This is the front half of a toy robot's head, which a child turns 30 degrees each way and leans on with 110 N. From the neck's axis at the top of the torso, the torso has a split bore of 12.5 mm through a 3.4 mm wall, an O-ring of 10 × 1.5 mm gives the friction, six wires of 0.9 mm pass through, and stops inside the torso stand 8.8 mm to each side, to be met with 0.34 N·m. The rear half brings 2.6 mm screws 45 mm up and 7.3 mm to each side; the face takes a visor 34 mm wide from 12 to 32 mm up, a chin guard with a 2.4 mm stud 6 mm up, ear discs with 11 mm stems 21 mm up, a crest with a 5.3 mm peg on top, and a lamp board with screw holes 8.8 mm up and 5.6 mm to each side; 100,000 a year.

The face carries all the trim, so I mould it in ABS, which cements well, with 1.6 mm walls.

- Half of the neck's peg is moulded on, 12.2 mm across with a groove for the O-ring. In the 12.5 mm bore the 1.5 mm cord has 1.25 mm of room, a squeeze of 17%.
- Above the wall, a ring of 8 mm radius takes the lean: 110 N over 78 mm² is 1.4 MPa. A flange below keeps the head on. The torso's bore also keeps the two head halves together there, so two screws at the top are enough.
- A 7 mm bore passes the wires.
- A lug 7 mm wide reaches 11.5 mm forwards and meets the stops at 30 degrees, with 0.34 N·m / 8.2 mm = 41 N.
- The window, the stud's hole and the half holes for ears and crest leave 0.1 mm for cement.
- Raised cheeks end in a small land on the steep face, not in a feather edge that the mould couldn't fill.

The part in CadQuery (millimetres):

```python
"""Head front, as it lies in its mould: the seam on z = 0, the face toward +z, y the height above the robot's floor.

The neck's axis is x = z = 0, and the top of the torso is at y = 193. In the robot's own frame z is up and y points back.
"""

import math
import cadquery as cq

WALL = 1.6
DRAFT = 1.0  # degrees
BOSS_DRAFT = 0.6
SHUT_DRAFT = 3  # of notches in the seam, where the mould's halves shut on each other
CEMENT = 0.1  # gap under cemented trim
PLAY = 0.15  # a side, between mouldings that run on each other
LEAD_IN = 0.3  # chamfer where one piece enters another
LAND = 0.6  # where a step crosses a steep face, its edge ends in a land so far under the skin
TALL = 48  # higher than any half shell
NECK_Z = 193
FACE = [(190, 17.5, 27, 1.7), (198, 19.5, 28.5, 1.7), (206, 20.5, 29.5, 1.65), (216, 21, 31.5, 1.6), (224, 21, 31.5, 1.6), (230, 20, 28, 1.6)]
JAW = [(0, 193.5), (6, 194), (14, 197.3), (23, 199.5), (23, 229), (0, 229)]
HELMET_FRONT = [(218, 25.5, 38.5, 1.7), (224, 25.5, 37.3, 1.7), (231, 25.3, 33, 1.8), (237, 21.8, 27.5, 1.9), (242, 16.3, 20.5, 2)]
HELMET_TOP = (5.5, 1)  # height and roundness of the crown
BROW = [(0, 220), (17, 225.5), (28, 226), (28, 255), (0, 255)]
CREST_RIM = [(-44, 218.6), (-34, 225.2), (-13, 228), (-7, 230.8), (1, 232.2), (9, 231.2), (18, 228), (38, 224)]  # (y, z) of its lower edge
VISOR = [(0, 205.3), (11.6, 208.4), (16.1, 214.4), (17.1, 224.8), (0, 219.6)]
VISOR_STEP = [(11.2, 208.4), (15.8, 214.6)]
TEMPLE = [(15.6, 215), (19.8, 214.2), (20.3, 225.6), (16.4, 225.6)]
CHEEK = [(14.1, 199.6), (19, 200.6), (19, 213.4), (16.4, 213.4), (13.6, 208.6)]
CHEEK_STEPS = [[(14.2, 199), (13.6, 209.4)], [(13.2, 207.8), (16.7, 213.8)]]
NECK_R, TEMPLE_Y = 18, 15.3
EAR_Z, EAR_R, EAR_X = 214, 13.5, 27.7
EAR_RING_R, EAR_RING_X = 14.3, 21.8
EAR_STEM_R = 5.5
PILOT_D, BOSS_D, SMALL_PILOT_D, SMALL_BOSS_D = 2.1, 5.3, 1.75, 4.6
SPIGOT_D, SPIGOT_H = 4.3, 0.8  # each boss enters the other half and locates it
CREST_PEG_Z = 242  # it finds a hole in the skull, and is cemented there and round its rim
HEAD_SCREWS = [(-7.3, 238), (7.3, 238)]
STUD_D = 2.4  # pegs under cemented trim
CHIN_STUDS = [(0, 199)]
PEG_R, PEG_BORE_R, PEG_FLANGE_R, PEG_SEAT_L = 6.1, 3.5, 8, 3.5
ORING_ID = 10
ORING_AT = 1.75
NECK_LUG_W = 7
NECK_LUG_R = 11.5
HEAD_BOARD_Y = 13
HEAD_BOARD_HOLES = [(-5.6, 201.8), (5.6, 201.8)]


def running(steps):
    """The running total of the steps, from 0."""
    run = [0.0]
    for step in steps:
        run.append(run[-1] + step)
    return run


def place(run, s):
    """The number of the step that s falls in."""
    return min(sum(r <= s for r in run) - 1, len(run) - 2)


def arch(y, w, high, n, foot):
    """One section of a body: a superellipse from one edge of the seam to the other, leaning in by the draft."""
    lean, fine = min(math.tan(math.radians(1.5 * DRAFT)) * high / w, 0.5), []
    power = 2 / n
    for k in range(121):
        c, s = -math.cos(k * math.pi / 120), abs(math.sin(k * math.pi / 120)) * (k < 120)
        fine.append((math.copysign(abs(c) ** power, c) * (1 - lean * s ** power), s ** power))
    run = running(math.hypot((b[0] - a[0]) * w, (b[1] - a[1]) * high) for a, b in zip(fine, fine[1:]))
    points = []
    for k in range(13):
        s = run[-1] * k / 12
        i = place(run, s)
        across, up = (a + (b - a) * (s - run[i]) / (run[i + 1] - run[i]) for a, b in zip(fine[i], fine[i + 1]))
        points.append(cq.Vector(w * across, y, (high - foot) * up + foot))
    ways = [cq.Vector(w * lean, 0, way * high).normalized() * (run[-1] / 12) for way in (1, -1)]
    return cq.Edge.makeSpline(points, tangents=ways, parameters=[float(k) for k in range(13)], scale=False)


def evened(rows, step):
    """Rows at even steps, on curves that pass through the given ones and never overshoot them."""
    steps = [max(math.dist(a[:2], b[:2]), abs(a[2] - b[2])) for a, b in zip(rows, rows[1:])]
    rates = [[(v - u) / h for u, v in zip(a, b)] for a, b, h in zip(rows, rows[1:], steps)]
    slopes = [rates[0], *([2 * p * q / (p + q) if p * q > 0 else 0 for p, q in zip(a, b)] for a, b in zip(rates, rates[1:])), rates[-1]]
    run, count, out = running(steps), max(round(sum(steps) / step), 9), []
    for i in range(count + 1):
        s = run[-1] * i / count
        k = place(run, s)
        t, h = (s - run[k]) / steps[k], steps[k]
        out.append([
            (1 + 2 * t) * (1 - t) ** 2 * a + t * (1 - t) ** 2 * h * p + t * t * (3 - 2 * t) * b + t * t * (t - 1) * h * q
            for a, b, p, q in zip(rows[k], rows[k + 1], slopes[k], slopes[k + 1])
        ])
    return out


def grown(rows, grow):
    """The rows of a body that lies so much further out."""
    out = []
    for k, (y, w, depth, n) in enumerate(rows):
        before, after = rows[max(k - 1, 0)], rows[min(k + 1, len(rows) - 1)]
        dy, dw, rise = after[0] - before[0], after[1] - before[1], (after[2] - before[2]) / (after[0] - before[0])
        out.append((y, w + grow / max(dy / math.hypot(dy, dw), 0.4), depth + grow * min(math.hypot(1, rise), 2.5), n))
    return out


def domed(rows, high, roundness):
    """The rows with their last end closed over a height: roundness 2 is an ellipse, 1 a parabola."""
    y, w, depth, n = rows[-1]
    return rows + [(y + high * (1 - f * f) ** (1 / roundness), w * f, depth * f, n) for f in (0.97, 0.9, 0.78, 0.62, 0.45, 0.3, 0.16)]


def hull(rows, grow=0.0, end=None):
    """A smooth half body over the seam through rows (y, half width, depth, fullness). A room (grow under 0) reaches a little past the seam."""
    foot = min(grow, 0) / 8
    rows = grown(rows, grow)
    if end:
        rows = domed(rows, end[0] + grow, end[1])
    arches = [arch(*row, foot) for row in evened(rows, 3 if end else 4.5)]
    sections = [cq.Wire.assembleEdges([edge, cq.Edge.makeLine(edge.endPoint(), edge.startPoint())]) for edge in arches]
    faces = sorted(cq.Solid.makeLoft(sections).Faces(), key=lambda face: face.Center().z)
    seam = cq.Face.makeFromWires(cq.Wire.assembleEdges(faces[0].Edges()))  # a true plane
    return cq.Workplane(obj=cq.Solid.makeSolid(cq.Shell.makeShell([seam, *faces[1:]])))


def whole(half):
    """A symmetric outline from its right half, which begins and ends on x = 0. A level top runs on across the middle."""
    right = half[:-1] if half[-1][1] == half[-2][1] else half
    return right + [(-x, y) for x, y in reversed(half[1:-1])]


def box(x0, y0, x1, y1):
    return [(x0, y0), (x1, y0), (x1, y1), (x0, y1)]


def moved_out(points, by):
    """The corners of a closed line drawn so far to its right."""
    out = []
    for a, p, b in zip(points[-1:] + points[:-1], points, points[1:] + points[:1]):
        u, v = (p - a).normalized(), (b - p).normalized()
        mitre = (u + v) * (by / (1 + u.dot(v)))
        out.append(p + cq.Vector(mitre.y, -mitre.x, 0))
    return out


def prism(outline, grow=0.0, low=-1.0, high=TALL, draft=DRAFT):
    """The outline, true on the seam, drawn along the pull. It narrows upward by draft, or widens if that is negative."""
    points = [cq.Vector(x, y, 0) for x, y in outline]
    if sum(a.cross(b).z for a, b in zip(points, points[1:] + points[:1])) < 0:
        points.reverse()
    bottom, top = (
        [p + cq.Vector(0, 0, z) for p in moved_out(points, grow - z * math.tan(math.radians(draft)))]
        for z in (low, high)
    )
    sides = [[bottom[k - 1], bottom[k], top[k], top[k - 1]] for k in range(len(points))]
    faces = [cq.Face.makeFromWires(cq.Wire.makePolygon(ring, close=True)) for ring in [*sides, bottom, top]]
    return cq.Workplane(obj=cq.Solid.makeSolid(cq.Shell.makeShell(faces)))


def ledge(body, start, end, width=2.5):
    """Cutter for a step on a steep face. Its floor runs level from a line on a shrunk body out to the right, so that no feather edge is left."""
    start, end, up = cq.Vector(*start), cq.Vector(*end), cq.Vector(0, 0, 1)
    out, rise, sections = (end - start).normalized().cross(up), up * (3 * width), []
    for k in range(5):
        p = start + (end - start) * (k / 4)
        inside = cq.Edge.makeLine(p - up, p + up * TALL).intersect(body.val())
        foot = cq.Vector(p.x, p.y, max(v.Z for v in inside.Vertices()))
        corners = [foot, foot + out * width, foot + out * width + rise, foot + rise - out * (rise.z * math.tan(math.radians(DRAFT)))]
        sections.append(cq.Wire.makePolygon(corners, close=True))
    return cq.Workplane(obj=cq.Solid.makeLoft(sections))


def post(at, d, low, high, draft):
    """A round post or hole along the pull, d across at its lower end."""
    change = (high - low) * math.tan(math.radians(draft))
    return cq.Workplane(obj=cq.Solid.makeCone(d / 2, d / 2 - change, high - low, cq.Vector(*at, low), cq.Vector(0, 0, 1)))


def turned(profile, origin, way, angle=180):
    """A profile of (along, radius), turned about an axis that lies in the seam; a third number rounds that corner."""
    sketch = cq.Sketch().polygon([p[:2] for p in profile + profile[:1]])
    for p in profile:
        if len(p) > 2:
            sketch = sketch.reset().vertices(cq.NearestToPointSelector((p[0], p[1], 0))).fillet(p[2])
    plane = cq.Plane((*origin, 0), (*way, 0), (0, 0, 1))
    return cq.Workplane(plane).placeSketch(sketch.reset()).revolve(angle, (0, 0, 0), (1, 0, 0))


def under_crest():
    """All that lies below the crest's rim."""
    rim = [(z, -y) for y, z in CREST_RIM]
    return (
        cq.Workplane("YZ")
        .moveTo(205, rim[0][1])
        .lineTo(*rim[0])
        .lineTo(*rim[1])
        .lineTo(*rim[2])
        .spline(rim[3:7], includeCurrent=True)
        .lineTo(*rim[7])
        .lineTo(205, rim[7][1])
        .close()
        .extrude(40, both=True)
    )


def head_body(grow=0.0):
    ear = [(12, 0), (12, EAR_R + grow), (EAR_X - 0.5 + grow, EAR_R + grow, 4.2 + grow), (EAR_X + 0.35 + grow, 0)]
    neck = [(0, 0), (0, NECK_R + grow), (9, NECK_R - 1.5 + grow), (9, 0)]
    head = hull(FACE, grow).intersect(prism(whole(JAW), grow))
    skull = hull(HELMET_FRONT, grow - WALL - PLAY, HELMET_TOP)  # under the crest
    head = head.union(skull.intersect(prism(whole(BROW), grow, low=0 if grow == 0 else -1)))
    rounds = [turned(ear, (0, EAR_Z), (side, 0), 360) for side in (1, -1)] + [turned(neck, (0, NECK_Z), (0, 1), 360)]
    limits = prism(box(-40, NECK_Z + 0.3, 40, 240), grow, min(grow, 0) / 16, draft=BOSS_DRAFT)
    for solid in rounds:
        head = head.union(solid.intersect(limits))
    return head


def head_skin():
    brim = hull(HELMET_FRONT, end=HELMET_TOP).intersect(prism(whole(BROW), -0.2)).intersect(under_crest())
    skin = head_body().union(brim)
    ring = [(15, 0), (15, EAR_RING_R), (EAR_RING_X - 0.2, EAR_RING_R, 0.6), (EAR_RING_X + 0.2, 0)]
    for side in (1, -1):
        skin = skin.union(turned(ring, (0, EAR_Z), (side, 0)))
    cheek = hull(FACE, 0.7).intersect(prism(CHEEK))
    shrunk = hull(FACE, 0.7 - LAND)
    for step in CHEEK_STEPS:
        cheek = cheek.cut(ledge(shrunk, *step))
    temple = prism(TEMPLE, 0.2, 0, TEMPLE_Y)
    for panel in (temple, cheek):
        skin = skin.union(panel).union(panel.mirror("YZ"))
    return skin


def pilot(at, d=PILOT_D, low=-1):
    """A drafted hole for a tapping screw, d across where the thread is half in."""
    return post(at, d + 0.1, low - 1, TALL + 1, BOSS_DRAFT)


def bosses(places, low=-1, d=BOSS_D, hole=PILOT_D):
    """Screw bosses, to be taken out of a shell's room."""
    return [post(at, d, low, TALL, -BOSS_DRAFT).cut(pilot(at, hole, low)) for at in places]


def spigots(places):
    return [
        post(at, SPIGOT_D, -SPIGOT_H, 0.5, -DRAFT).faces("<Z").edges().chamfer(LEAD_IN).cut(pilot(at))
        for at in places
    ]


def pivot_peg(origin, way):
    """Half of a peg that enters the torso at origin: thrust ring, journal with the O-ring's groove, flange. Its faces are coned for draft."""
    a, b, end = ORING_AT - 1, ORING_AT + 1, PEG_SEAT_L + 0.1
    thrust = [(-1.5, 0), (-1.5, PEG_FLANGE_R), (-0.18, PEG_FLANGE_R), (-0.1, PEG_R)]
    groove = [(a - 0.05, PEG_R), (a, ORING_ID / 2), (b, ORING_ID / 2), (b + 0.05, PEG_R)]
    flange = [(end, PEG_R), (end + 0.08, PEG_FLANGE_R), (end + WALL - 0.1, PEG_FLANGE_R), (end + WALL + 0.2, 0)]
    return turned(thrust + groove + flange, origin, way)


def seam_hole(origin, way, r, start, end):
    """A round hole whose axis lies in the seam. Its ends lean, as the mould's halves shut on each other there."""
    hole = cq.Workplane(cq.Plane((0, start - 1, 0), (0, 0, -1), (0, 1, 0))).circle(r).extrude(end - start + 2)
    hole = hole.intersect(prism(box(-TALL * 2, start, TALL * 2, end), low=-TALL / 4, draft=SHUT_DRAFT))
    plane = cq.Plane((*origin, 0), (way[1], -way[0], 0), (0, 0, 1))
    return cq.Workplane(obj=hole.val().moved(cq.Location(plane)))


NECK = (0, NECK_Z), (0, -1)


def head_seats():
    ears = [seam_hole((0, EAR_Z), (side, 0), EAR_STEM_R + CEMENT, EAR_X - 3, EAR_X + 3) for side in (1, -1)]
    return [seam_hole(*NECK, PEG_BORE_R, -3, 8), *ears, seam_hole((0, CREST_PEG_Z), (0, 1), BOSS_D / 2 + CEMENT, 0, 6)]


room = head_body(-WALL)
for rib in bosses(HEAD_SCREWS) + bosses(HEAD_BOARD_HOLES, HEAD_BOARD_Y, SMALL_BOSS_D, SMALL_PILOT_D):
    room = room.cut(rib)
front = head_skin().cut(room)
for spigot in spigots(HEAD_SCREWS):
    front = front.union(spigot)
front = front.union(pivot_peg(*NECK))

lug_z = NECK_Z - PEG_SEAT_L - 0.2
lug = prism(box(-NECK_LUG_W / 2, lug_z - 1.4, NECK_LUG_W / 2, lug_z), low=PEG_R, high=NECK_LUG_R, draft=BOSS_DRAFT)  # ends the head's turn
front = front.union(lug.faces(">Y").edges("not <Z").chamfer(LEAD_IN))  # clear of the stops' roots

for seat in head_seats():
    front = front.cut(seat)
studs = cq.Workplane("XY", origin=(0, 0, 12)).pushPoints(CHIN_STUDS).circle(STUD_D / 2 + CEMENT).extrude(TALL - 12)
front = front.cut(studs)

land = ledge(hull(FACE, -LAND - 0.1), *VISOR_STEP, width=1.2)
land = land.union(prism(box(15, VISOR_STEP[1][1] - 0.6, 17, 219), low=TEMPLE_Y, high=TEMPLE_Y + 2, draft=-DRAFT))  # runs on level with the temple
visor_window = prism(whole(VISOR), low=5, draft=BOSS_DRAFT)
front = front.cut(visor_window).cut(land).cut(land.mirror("YZ"))

result = front
```
